A drone's propeller has to be fixed to a plain 5 mm motor shaft with no flat or thread, and come off again for repair. Counting forward from the motor's mounting face, the shaft ends at 22 mm and the first 6 mm must stay free for screw heads; on this piece sit a spinner plate from 7 to 22 mm, whose bore will be made to suit it, a propeller yoke from 22 to 30 mm, an M8 × 1 lock nut up to 39.2 mm, and the spinner, whose M2.5 × 8 screw starts at 43.5 mm. Peak torque is 0.61 N·m and thrust about 35 N, at up to 9,500 rpm; 60 a year.

A plain shaft has to be gripped, so the nut that holds the propeller also does the gripping. The rear end is a cone, 10.4 mm down to 8 mm over 10 mm. The nut draws the plate back on to it, and a 0.8 mm slit, 13 mm deep, lets it close on the shaft.

With 2 N·m on the nut, over and above the drag of its locking ring as it runs on, the pull is about 1,250 N. The cone multiplies it by 3.6, and friction of 0.15 at 2.5 mm radius holds 1.7 N·m, almost three times the peak.

The thinnest section under this pull lies just in front of the cone, where bore and slit leave about 28 mm², and sees 44 MPa, which 7075 carries easily. The piece is turned, its bore reamed 16.5 mm deep for 16 mm of shaft, then slit with a saw. The nose is threaded M8 × 1 over its front 12 mm for the nut, and tapped M2.5, 7 mm deep, for the spinner.

The lock nut's ring drags on the thread before the cone grips, and a plain nose would turn with the nut. So a slot is sawn across the end of the nose, 1.2 mm wide and 1.5 mm deep: a 1 × 5.5 mm screwdriver, put through the ring spanner, holds the piece while the nut is run on or off. The slot's edges are deburred, so that they don't shave the nut's ring; the spinner's screw still has 3 mm of thread below the slot.

The part in FreeCAD (millimetres):

```python
"""Collet. z runs forward from its rear end, which lies 6 mm in front of the motor's mounting face."""

import FreeCAD as App
import Part
from FreeCAD import Vector

FAR = 1200  # beyond any piece
SHAFT_D = 5
SPINNER_SCREW = (2.5, 8, 2.7, 4.8)  # thread, length, hole, counterbore
COLLET_LENGTH = 34
COLLET_D = 8
COLLET_CONE = (10.4, 10)
COLLET_BORE = 16.5
COLLET_SLIT = (0.8, 13)
COLLET_SLOT = (1.2, 1.5)  # width, depth; for the screwdriver that holds the piece while the nut turns


def about(middle, width):
    return middle - width / 2, middle + width / 2


ALL = about(0, 2 * FAR)


def block(xs, ys, zs):
    """A box between limits."""
    return Part.makeBox(xs[1] - xs[0], ys[1] - ys[0], zs[1] - zs[0], Vector(xs[0], ys[0], zs[0]))


def boss(d, z):
    """A cylinder about the z axis, between two heights."""
    return Part.makeCylinder(d / 2, z[1] - z[0], Vector(0, 0, z[0]))


COLLET_TAP = (7, 2.05, 8.5)  # thread depth, drill, drilled depth

cone = Part.makeCone(COLLET_CONE[0] / 2, COLLET_D / 2, COLLET_CONE[1])
shank = boss(COLLET_D, (COLLET_CONE[1], COLLET_LENGTH - 0.7))
tip = Part.makeCone(COLLET_D / 2, COLLET_D / 2 - 0.7, 0.7, Vector(0, 0, COLLET_LENGTH - 0.7))
collet = cone.multiFuse([shank, tip]).removeSplitter()

collet = collet.cut(boss(SHAFT_D, (0, COLLET_BORE)))
collet = collet.cut(boss(SPINNER_SCREW[0], (COLLET_LENGTH - COLLET_TAP[0], COLLET_LENGTH)))
collet = collet.cut(boss(COLLET_TAP[1], (COLLET_LENGTH - COLLET_TAP[2], COLLET_LENGTH)))
collet = collet.cut(block(ALL, about(0, COLLET_SLIT[0]), (0, COLLET_SLIT[1])))
collet = collet.cut(block(ALL, about(0, COLLET_SLOT[0]), (COLLET_LENGTH - COLLET_SLOT[1], FAR)))

result = collet.removeSplitter()
Part.show(result)
```
